The base motor hangs upright under two ribs inside the robot's base, and its belt has to be tightened. Design what holds it; 300 a year.

From the base axis, with z = 0 on the ribs' undersides: the ribs have M5 threads at (-42, ±39) and (-56, ±39). The motor's axis is at x = -56.7, shaft up, its flange face at z = -5. The motor has a 60 mm square frame, a 50 mm pilot 2.5 mm high and four 5.5 mm holes on a 70 mm circle at 45°. It comes with M5 × 12 screws, and its flange is 7 mm thick. It weighs 1.5 kg, and the belt pulls it toward the base axis with up to 150 N. The belt needs 3 mm of adjustment along x.

At the same height a cable guard of radius 20.8 stands round the base axis, and the base's inner wall is at radius 93.

Everything lies in one plane, so a flat plate does the job: 5 mm S235, laser cut, tapped and zinc plated. No face needs milling.

The thickness fills the space between ribs and motor. It also suits the screws: an M5 × 12 through the 7 mm flange leaves 5 mm, so the whole thread in the plate is used. Steel carries that short thread better than aluminium.

A 50.3 mm hole locates the motor's pilot. Four slots, 5.5 mm wide with 3 mm of travel along x, let the plate slide to tension the belt before the M5 screws clamp it to the ribs.

The outline is 61 mm wide, 1 mm more than the motor, with ears to y = ±46 for the slots. Toward the base axis it ends at x = -26, which leaves 3.7 mm to the guard with the plate fully forward. Its outer corners are rounded and reach radius 90.9, so 1.5 mm of backward travel still clears the wall.

The model, in CadQuery:

```python
"""J1 motor plate. x and y count from the base axis; z = 0 is the plate's underside, on the motor's flange, 5 mm below the ribs' undersides."""

import math
import cadquery as cq

# M400 motor
MOTOR_PILOT = 50
MOTOR_CIRCLE = 70
MOTOR_SCREW = 5

# B1 belt
BELT_PITCH = 5
BELT_TEETH = 53
BELT_DRIVER = 24
BELT_DRIVEN = 36

LARGE_PLATE_T = 5
BELT_TRAVEL = 3
CLEAR = {3: 3.4, 4: 4.5, 5: 5.5, 6: 6.6, 8: 9}


def centres(pitch, teeth, driver, driven):
    """Distance between the pulleys of a belt."""
    a = pitch * (teeth - (driver + driven) / 2) / 4
    return a + math.sqrt(a * a - (pitch * (driven - driver) / math.tau) ** 2 / 2)


J1_MOTOR = (-centres(BELT_PITCH, BELT_TEETH, BELT_DRIVER, BELT_DRIVEN), 0)
J1_PLATE_SCREWS = [(x, y) for x in (-42, -56) for y in (-39, 39)]

# (x, y, corner radius)
outline = [(-87, -30.5, 5), (-65.5, -30.5, 2), (-65.5, -46, 3), (-26, -46, 5),
           (-26, 46, 5), (-65.5, 46, 3), (-65.5, 30.5, 2), (-87, 30.5, 5)]

plate = cq.Workplane("XY").polyline([p[:2] for p in outline]).close().extrude(LARGE_PLATE_T)
for x, y, radius in outline:
    corner = cq.selectors.NearestToPointSelector((x, y, LARGE_PLATE_T / 2))
    plate = plate.edges(corner).fillet(radius)

# pilot and motor screws
plate = (
    plate.faces(">Z")
    .workplane(origin=(*J1_MOTOR, LARGE_PLATE_T))
    .hole(MOTOR_PILOT + 0.3)
    .polarArray(MOTOR_CIRCLE / 2, 45, 360, 4)
    .hole(MOTOR_SCREW)
)

# its slots run along the belt
width = CLEAR[5]
result = (
    plate.faces(">Z")
    .workplane(origin=(0, 0, LARGE_PLATE_T))
    .pushPoints(J1_PLATE_SCREWS)
    .slot2D(BELT_TRAVEL + width, width)
    .cutThruAll()
)
```
